- Floor plate of a patient table that turns 180° each way.
- Datum: the swivel axis, on the floor.
- Floor: concrete, with a 225 mm cable opening on the axis; four anchors at ±240 mm lengthways and ±150 mm across.
- Swivel bearing: outer ring 370 mm across, ten M10 screws evenly spaced on a 340 mm circle.
- End stop: a loose puck is pushed along a circle of 225 mm radius by a post on the table. Its tongue is 22 mm wide and 22° long, and must travel 16.8° to each side of the plate's lengthways middle line, at the head end (-x).
- The table's covers, 592 mm long and 380 to 424 mm wide, turn with it, their lower edge 42 mm above the floor. They must hide the plate.
- Tilting load: 5.5 kN m in any direction, 19 in a static test.
- 300 a year.

A bearing this wide follows whatever it is bolted to, so the plate must be thick and flat. It is plasma-cut from mild steel and faced on top to 19 mm, which also lets the M10 screws engage 14 mm. The puck's slot is milled: at this thickness plasma can stray by a millimetre, and the tongue has only 0.4 mm of play.

- The outline is 560 × 380 mm, just inside the covers while the table stands lengthways. Turned crossways, they leave 68 mm of the plate bare at each end, a 19 mm step to trip over. A smaller plate wouldn't help, since the anchors themselves then lie outside the covers. So the covers' designer is asked for a round apron at their foot, 710 mm across, which hides the plate at every angle. The plate's corners reach 333 mm from the axis, 22 mm inside the apron's rim, and the covers' own corners 352 mm, so that they don't jut out over it. A flat one would itself be a ledge to trip over, 42 mm up and 143 mm deep along both sides. So it must slope, from 100 mm above the floor at the middle of the sides to 20 mm at its rim, too low for a toe to get under. Near the covers' corners it dips below their edge, which must reach down to it there. Over the anchors it is then still 42 mm up or more. The covers don't have this apron yet; until they do, the step stays bare and the table mustn't go into use.
- The anchors pass 22 mm holes near its corners. The covers' edge sweeps over them 23 mm above the plate, so they may stand at most 20 mm above it. An M20 bolt's head and washer take 16 mm; a stud's nut and washer take 21 and are too high.
- Tilted crossways, each of two anchors sees 5.5 / 0.34 / 2 = 8.1 kN, and 28 kN in the static test. Tilted diagonally, one corner bears more. The floor must be checked for that.
- A fixed stop would end the turn short of a full circle. A curved slot, 22.4 mm wide and 27.8° to each side, lets the puck slide and so gives the full ±180°. It lies 29 mm outside the bearing.
- The 225 mm hole matches the floor's.

CAD program (OpenSCAD, mm):

```openscad
// Table base.

$fn = 192;

SLEEVE_D = 38;
BASE_T = 19;
FLOOR_HOLE = 225;
FLOOR_BOLTS = [for (x = [-240, 240], y = [-150, 150]) [x, y]];
BASE_BOLTS = [for (k = [0 : 9]) polar(340 / 2, 18 + 360 * k / 10)];
TABLE_SWIVEL = 180;
PUCK_R = 225;
PUCK_ANGLE = 11;
PUCK_TONGUE = 22;
PUCK_RUN = TABLE_SWIVEL + 1 - 180 + PUCK_ANGLE + asin(SLEEVE_D / 2 / PUCK_R);  // it stops the table 1 degree past the range

function polar(radius, degrees) = radius * [cos(degrees), sin(degrees)];

function arc(radius, from, to, steps = 96) =
    [for (i = [0 : steps]) polar(radius, from + (to - from) * i / steps)];

module bore(places, diameter) {
    for (p = places)
        translate(p)
            circle(d = diameter);
}

// A strip along the puck's circle, about -x.
module sector(wide, angle, radius) {
    inner = PUCK_R - wide / 2;
    outer = PUCK_R + wide / 2;
    offset(r = radius)
        offset(delta = -radius)
            polygon(concat(
                arc(outer, 180 - angle, 180 + angle),
                arc(inner, 180 + angle, 180 - angle)
            ));
}

module puck_slot() {
    sector(PUCK_TONGUE + 0.4, PUCK_ANGLE + PUCK_RUN, 8);
}

// Faced on top.
module table_base() {
    linear_extrude(BASE_T)
        difference() {
            offset(r = 15)
                square([560 - 2 * 15, 380 - 2 * 15], center = true);
            circle(d = FLOOR_HOLE);
            puck_slot();
            bore(FLOOR_BOLTS, 22);
            bore(BASE_BOLTS, 10);  // threads at their major diameter
        }
}

table_base();
```
